The tilt drive of a picking robot runs through a slim telescopic shaft: a ball spline whose nut rides on the end of an aluminium tube. This part joins nut and tube.

1. Tube: 26 mm outside, bored 23 mm for the last 26 mm and 22 mm beyond. Two 3 mm holes lie opposite each other, 12.5 mm from the end, for spring pins 3 × 4 mm.
2. Nut: 21 mm outside, 54 mm long, with a 3 × 3 × 15 mm key at mid-length. The key must lie 90° from the tube's holes, as it sets the phase of two universal joints.
3. A 12 mm splined shaft runs through nut, part and tube.
4. All this moves inside another tube of 31 mm bore. The nut's far end may stand at most 62 mm beyond the tube's end.
5. Torque: up to 4.5 N m, reversing, without play. No pin may drift out or reach the shaft.
6. 60 a year.

With 21 mm of nut inside a 31 mm bore, little wall is left, so I take 7075, turned and bored from both ends. The body is 28 mm across: 3.5 mm of wall round the nut, 2.1 mm over the keyway, and 1.5 mm clear outside.

A 22.9 mm spigot, 25 mm long, is bonded in the tube. At 4.5 N m the glue sees 4500 / (π × 22.9 × 25 × 11.45) = 0.2 MPa. The pins therefore carry nothing and only set the phase while the glue is wet. Their holes are blind, 4.2 mm deep from the tube's outside, so the pins sit flush and can't reach the shaft. The spigot's epoxy also wets the pins and keeps them from drifting out.

The nut slides into a 21.04 mm seat with retaining compound, which takes up the key's play. It stands 3 mm past the tube's end on a shoulder, and its far end reaches 57 mm. The seat holds 50 mm of its length.

Below, the bore is 13.5 mm, which clears the shaft. The keyway is open at the top, and the pin holes are drilled in a jig that locates on it.

The model, in build123d:

```python
"""Inner bush. z runs along the tube toward the nut, from the centre of the universal joint at the tube's other end; the tube's end in the brief is at z = 494."""

from build123d import *

LEAD_IN = 0.5
SLIP = 0.04
SPLINE_NUT_D, SPLINE_NUT_LENGTH, SPLINE_NUT_Z, SPLINE_KEYWAY = 21, 54, 497, (3, 11.9)
BUSH_D, BUSH_BORE, BUSH_TOP, BUSH_LENGTH, PLUG_LENGTH, BUSH_PIN = 28, 13.5, 547, 25, 18, 4
INNER_D = 26
INNER_BORE = 23
INNER_START = 40
INNER_END = 494
DOWN = (Align.CENTER, Align.CENTER, Align.MAX)
TO_X = Rot(0, 90, 0)


def bolt_circle(d, count, start=0, on=Location()):
    return [on * Rot(0, 0, start + 360 * k / count) * Pos(d / 2, 0, 0) for k in range(count)]


def radial(r, z, count, start=0):
    return [place * TO_X for place in bolt_circle(2 * r, count, start, Pos(0, 0, z))]


def chamfered(profile, edge=LEAD_IN):
    """A turned profile, anticlockwise (r, z), with its square outside corners broken; (r, z, c) has a chamfer of its own."""
    points = []
    for before, (r, z, *own), after in zip(profile[-1:] + profile[:-1], profile, profile[1:] + profile[:1]):
        a, b = (Vector(*p[:2]) - Vector(r, z) for p in (before, after))
        square = r > 0 and b.normalized().cross(a.normalized()).Z > 0.98 and min(a.length, b.length) > 2.2 * edge
        size = own[0] if own else edge * square
        points += [(r + size * v.X / v.length, z + size * v.Y / v.length) for v in (a, b)] if size else [(r, z)]
    return points


def section(profile, edge=LEAD_IN):
    return Face(Wire.make_polygon([(r, 0, z) for r, z in chamfered(profile, edge)]))


def drilled(places, d, depth):
    with Locations(*places):
        Cylinder(d / 2, depth, align=DOWN, mode=Mode.SUBTRACT)


def hub_keyway(width, reach, z0, z1):
    with Locations((0, 0, z0)):
        Box(reach, width, z1 - z0, align=(Align.MIN, Align.CENTER, Align.MIN), mode=Mode.SUBTRACT)


def key_floor(r, z):
    """Where a key lies on a shaft along z: on the +x side, at radius r."""
    return Pos(r, 0, z) * TO_X


BUSH_PINS, PLUG_PINS = (radial(INNER_D / 2, z, 2, 90) for z in (INNER_END - BUSH_LENGTH / 2, INNER_START + PLUG_LENGTH / 2))
SPLINE_KEY = key_floor(8.7, SPLINE_NUT_Z + SPLINE_NUT_LENGTH / 2)
PLUG_R = (INNER_BORE - 0.1) / 2
BUSH_SEAT_R, BUSH_KEYWAY_Z = (SPLINE_NUT_D + SLIP) / 2, SPLINE_KEY.position.Z - 8
INNER_BUSH = [(BUSH_BORE / 2, INNER_END - BUSH_LENGTH), (PLUG_R, INNER_END - BUSH_LENGTH), (PLUG_R, INNER_END), (BUSH_D / 2, INNER_END),
              (BUSH_D / 2, BUSH_TOP, 1), (BUSH_SEAT_R, BUSH_TOP), (BUSH_SEAT_R, SPLINE_NUT_Z), (BUSH_BORE / 2, SPLINE_NUT_Z)]

# It holds the spline's nut on a key and with retaining compound. It is bonded in the tube, where 4.5 N m is 0.2 MPa;
# its pins set the phase, and are shut in by blind holes and by the epoxy
with BuildPart() as p:
    revolve(section(INNER_BUSH), Axis.Z)
    hub_keyway(*SPLINE_KEYWAY, BUSH_KEYWAY_Z, BUSH_TOP)
    drilled(BUSH_PINS, 3, BUSH_PIN + 0.2)

result = p.part
```
